Could you do the bottom panel for our medium drawer? It carries 6 kg of household things, spread out.

The two sides are 364 mm apart inside, each with a groove 6 mm deep and 6.6 mm wide. The front has a matching groove, also 6 mm deep. From the floor of the front's groove to the rear ends of the sides is 306 mm. The panel goes in from behind once front and sides are joined, and is glued into the sides' grooves.

The drawer's back is then lowered onto the panel. It is 12 mm thick, its centre line lies 16 mm ahead of the sides' rear ends, and it is drilled for two 3 × 25 screws, 94 mm either side of the middle. The drawer runs close above a shelf, so nothing should hang below the panel. We build three of these drawers into each of 2,000 chests a year.

Six kilograms is little for a panel held along its edges. Even if it spanned only from front to back, 278 mm, the moment would be 60 × 0.278 / 8 = 2.1 N m. In 6 mm plywood 364 mm wide that is about 1 MPa. So 6 mm is enough, and it fits the grooves without any machined edge.

The panel is 374 × 305 mm. That puts 5 mm into each groove and leaves 1 mm beyond, so a slightly long saw cut can't hold the joints open. Its rear edge ends flush with the sides.

Two 3.2 mm holes, 16 mm from the rear edge, match the back. They are countersunk from below, so the heads don't hang under the drawer. At 6,000 a year it stays a plain rectangle, sawn from sheet and drilled in a jig. It is waxed only once the drawer is glued up, as glue doesn't hold on wax.

The model, in FreeCAD:

```python
"""Medium bottom. Its underside is at z = 0 and its front edge toward -y.

The origin is midway between the sides, on the centre line of the drawer's back, 16 mm ahead of the rear edge.
"""

import FreeCAD as App
import Part
from FreeCAD import Vector

WIDTH = 900
BOARD = 18  # case and doors are oak-veneered plywood, the drawers' fronts solid oak
SPAN_X = WIDTH - BOARD
COLUMN = WIDTH / 4
GRID_X = [0, COLUMN, 2 * COLUMN, SPAN_X - COLUMN, SPAN_X]  # a medium opening is twice as wide as a small one
ACROSS = [SPAN_X - x for x in reversed(GRID_X)]  # the span of a panel or drawer of so many columns
SPARE = 1
THIN, GROOVE = 6, 6  # thickness of a drawer's bottom, and the depth of its grooves
BOTTOM_SCREW = dict(d=3, length=25, pilot=2, clear=3.2)
WALL = 12
BOX_L = 300
SHOULDER = 10  # wood behind a groove or housing
SIDE_ROOM = 13  # a standard 1/2 inch slide takes 12.7 to 13.5


def opening(columns):
    return ACROSS[columns] - BOARD


def side_x(columns):
    return opening(columns) / 2 - SIDE_ROOM - WALL / 2


columns = 2

width, length = 2 * (side_x(columns) - SPARE), BOX_L + GROOVE - SPARE
bottom = Part.makeBox(width, length, THIN, Vector(-width / 2, WALL / 2 + SHOULDER - length, 0))
for hand in (-1, 1):
    point = Vector(hand * side_x(columns) / 2, 0, 0)
    bottom = bottom.cut(Part.makeCylinder(BOTTOM_SCREW["clear"] / 2, THIN, point))
    # 90 degree countersink, as deep as its radius
    bottom = bottom.cut(Part.makeCone(BOTTOM_SCREW["d"], 0, BOTTOM_SCREW["d"], point))

result = bottom
Part.show(result)
```
